A robot's elbow is driven from its outer side and needs a bearing support on the inner side. Sideways distances are from the forearm's middle, heights from the elbow axis. The forearm's wall ends at 29 mm, and a 15 mm journal stands out of it, ready for a 15 × 24 × 5 mm bearing between 34 and 39 mm. Above, the upper arm ends in a 12 mm thick, 52 mm wide block; its underside is 46 mm up and its inner edge lies at 31 mm. With the forearm held out level and the elbow axis upright, the bearing takes up to about 350 N. The joint swings through 159 degrees in a dry room. At zero, with the arm straight, a 4 mm pin locks it; the pin's hole in the forearm's wall then lies 20 mm above the axis. Two supports a year.

The bearing ends at 39 mm and the block's edge lies at 31, so an 8 mm plate fills the space and clears the moving forearm by 2 mm. It holds a 5 mm seat, open to the outside, and a 3 mm shoulder behind it. The bearing goes in from outside and cannot drift toward the forearm.

The outline is a 22 mm radius round the axis, which leaves 10 mm of metal round the bearing, and straight flanks up to the block's full 52 mm. Two M4 screws, sunk 4 mm, hold it there with one dowel between them. No drive torque passes on this side, but with the elbow bent square the bearing's 350 N pulls across the plate, 52 mm below the screws, and turns it with 18 N m. One dowel cannot stop that, so the screws' grip must. They sit 12 mm from the dowel; at a friction of 0.15, two of class 8.8 with 4 kN each hold only 14 N m. So they must be of class 12.9, tightened to 5 N m: with about 6.5 kN each they hold 23 N m.

I mill it from 7075 in two set-ups. It is symmetric front to rear, so one piece serves both arms. A reamed 4 mm hole 20 mm above the axis takes the pin that holds the elbow at zero.

The part in build123d (millimetres):

```python
"""Elbow cheek."""

import math
from collections import namedtuple
from build123d import *

X = Vector(1, 0, 0)
Y = Vector(0, 1, 0)
UPPER_ARM = 219
CLEARANCE = {2: 2.4, 2.5: 2.9, 3: 3.4, 4: 4.5, 5: 5.5, 6: 6.6, 8: 9}
COUNTERBORE = {2.5: 5, 3: 6.5, 4: 8, 5: 9.5, 6: 11, 8: 14}
FLUSH_HEAD = 2.24  # ISO 10642: head over thread diameter
LEAD_IN = 0.5
DOWEL_D = 4
DOWEL_FIT = 0.02
ZERO_RADIUS = 20  # from an axis to its zeroing holes
Fixing = namedtuple("Fixing", "points way d length thick sunk head dowels", defaults=(0, "cap", ()))


def dowelled(fixing, apart=0):
    """Adds dowels to a row of screws: two so far apart where it carries an axis's torque, else one in its first gap and one in its last."""
    p = [Vector(point) for point in fixing.points]
    if apart:
        return fixing._replace(dowels=[(p[0] + p[-1] + (p[-1] - p[0]).normalized() * s * apart) / 2 for s in (-1, 1)])
    return fixing._replace(dowels=[(p[k] + p[k + 1]) / 2 for k in sorted({0, len(p) - 2})])


Gear = namedtuple("Gear", "size flange flange_t body length pilot circle bolt holes out_d out_circle out_bolt out_holes out_t torque peak grams ratio bore", defaults=(100, 8))
SIZE_25 = Gear(25, 107, 10, 86, 41, 67, 96, 5, 8, 58, 42, 8, 8, 16, 108, 157, 1500)
SIZE_20 = Gear(20, 93, 9, 72, 33, 56, 82, 5, 6, 45, 32, 6, 8, 13, 49, 82, 980)
SIZE_17 = Gear(17, 79, 8, 63, 33, 48, 71, 4, 6, 38, 27, 5, 6, 13, 39, 54, 680)
SIZE_14 = Gear(14, 73, 7, 56, 30, 38, 65, 4, 6, 31, 23, 4, 6, 12, 11, 28, 520)
SIZE_11 = Gear(11, 48, 6, 34, 28, 26, 41, 3, 4, 24, 16, 3, 6, 11, 8.9, 11, 165, bore=0)  # with an input shaft of its own; its faces are of no one maker
GEARS = {
    "Ankle gear": SIZE_25, "Hip gear": SIZE_25._replace(ratio=120, peak=167), "Knee gear": SIZE_25._replace(ratio=160, peak=176),
    "Heel gear": SIZE_20._replace(ratio=120, peak=87), "Shoulder gear": SIZE_20._replace(ratio=160, peak=92), "Arm gear": SIZE_17._replace(ratio=120),
    "Tilt gear": SIZE_14, "Pan gear": SIZE_14._replace(bore=6), "Wrist gear": SIZE_11,
}
OUTPUT_RECESS = 2
Bearing = namedtuple("Bearing", "name bore outside width lip")
ARM_BEARING = Bearing("6802", 15, 24, 5, 21.5)
SEAT_TIGHT = 0.01
PLATE = 10


def reach(gear):
    """From a drive plate's outer face to the gear's output face."""
    return PLATE + GEARS[gear].length


CHEEK = 8
TWIST_FACE = -120
ELBOW_INSIDE, ELBOW_HALF_WIDTH, ELBOW_BASE_THICK, ELBOW_CHEEK_RADIUS = 31, 26, 12, 22
TWIST_END = UPPER_ARM + TWIST_FACE - reach("Arm gear")
ELBOW_TOP = TWIST_END + OUTPUT_RECESS
ELBOW_CHEEK_FIXING = dowelled(Fixing([(x, -ELBOW_INSIDE - CHEEK, ELBOW_TOP - ELBOW_BASE_THICK / 2) for x in (-12, 12)], -Y, 4, 12, CHEEK, 4))
DOWN = (Align.CENTER, Align.CENTER, Align.MAX)


def wrap(*rounds):
    """The face inside a taut line that runs anticlockwise round circles (x, y, r): r = 0 is a corner, r < 0 a hollow."""
    runs = []
    for (x0, y0, r0), (x1, y1, r1) in zip(rounds, rounds[1:] + rounds[:1]):
        angle = math.atan2(y1 - y0, x1 - x0) - math.acos((r0 - r1) / math.hypot(x1 - x0, y1 - y0))
        normal = Vector(math.cos(angle), math.sin(angle))
        runs.append((Vector(x0, y0) + normal * r0, Vector(x1, y1) + normal * r1))
    with BuildSketch() as sketch:
        with BuildLine():
            for (start, end), (following, _) in zip(runs, runs[1:] + runs[:1]):
                Line(start, end)
                if (following - end).length > 1e-6:
                    TangentArc(end, following, tangent=end - start)
        make_face()
    return sketch.sketch


def slab(outline, axis, start, end, mode=Mode.ADD):
    """Extrudes an outline along an axis. The outline is drawn in (y, z), (x, z) or (x, y)."""
    plane = Plane.YZ.offset(start) if axis == X else Plane.XZ.offset(-start) if axis == Y else Plane.XY.offset(start)
    extrude(plane * outline, abs(end - start), dir=axis * math.copysign(1, end - start), mode=mode)


def hole(points, way, d, depth, lead=0, start=0):
    """Holes that go in against way, from start below each point."""
    with Locations(*[Plane(Vector(p) - way * start, z_dir=way) for p in points]):
        Cylinder(d / 2, depth, align=DOWN, mode=Mode.SUBTRACT)
        if lead:
            Cone(d / 2, d / 2 + lead, lead, align=DOWN, mode=Mode.SUBTRACT)


def clearance(*fixings):
    for f in fixings:
        hole(f.points, f.way, CLEARANCE[f.d], f.thick, (FLUSH_HEAD * f.d - CLEARANCE[f.d]) / 2 if f.head == "flush" else 0)
        if f.sunk:
            hole(f.points, f.way, COUNTERBORE[f.d], f.sunk)
        if f.dowels:
            hole(f.dowels, f.way, DOWEL_D - DOWEL_FIT, f.thick)


def zeroing_holes(points, way, depth):
    hole(points, way, DOWEL_D + DOWEL_FIT, depth)


def bearing_seat(bearing, centre, way, thick, fit=-SEAT_TIGHT):
    hole([centre], way, bearing.outside + fit, bearing.width, LEAD_IN)
    hole([centre], way, bearing.lip, thick)


with BuildPart() as cheek:
    slab(wrap((0, 0, ELBOW_CHEEK_RADIUS), (ELBOW_HALF_WIDTH, ELBOW_TOP, 0), (-ELBOW_HALF_WIDTH, ELBOW_TOP, 0)), Y, -ELBOW_INSIDE - CHEEK, -ELBOW_INSIDE)
    bearing_seat(ARM_BEARING, (0, -ELBOW_INSIDE - CHEEK, 0), -Y, CHEEK)
    zeroing_holes([(0, -ELBOW_INSIDE - CHEEK, ZERO_RADIUS)], -Y, CHEEK)
    clearance(ELBOW_CHEEK_FIXING)

result = cheek.part
```
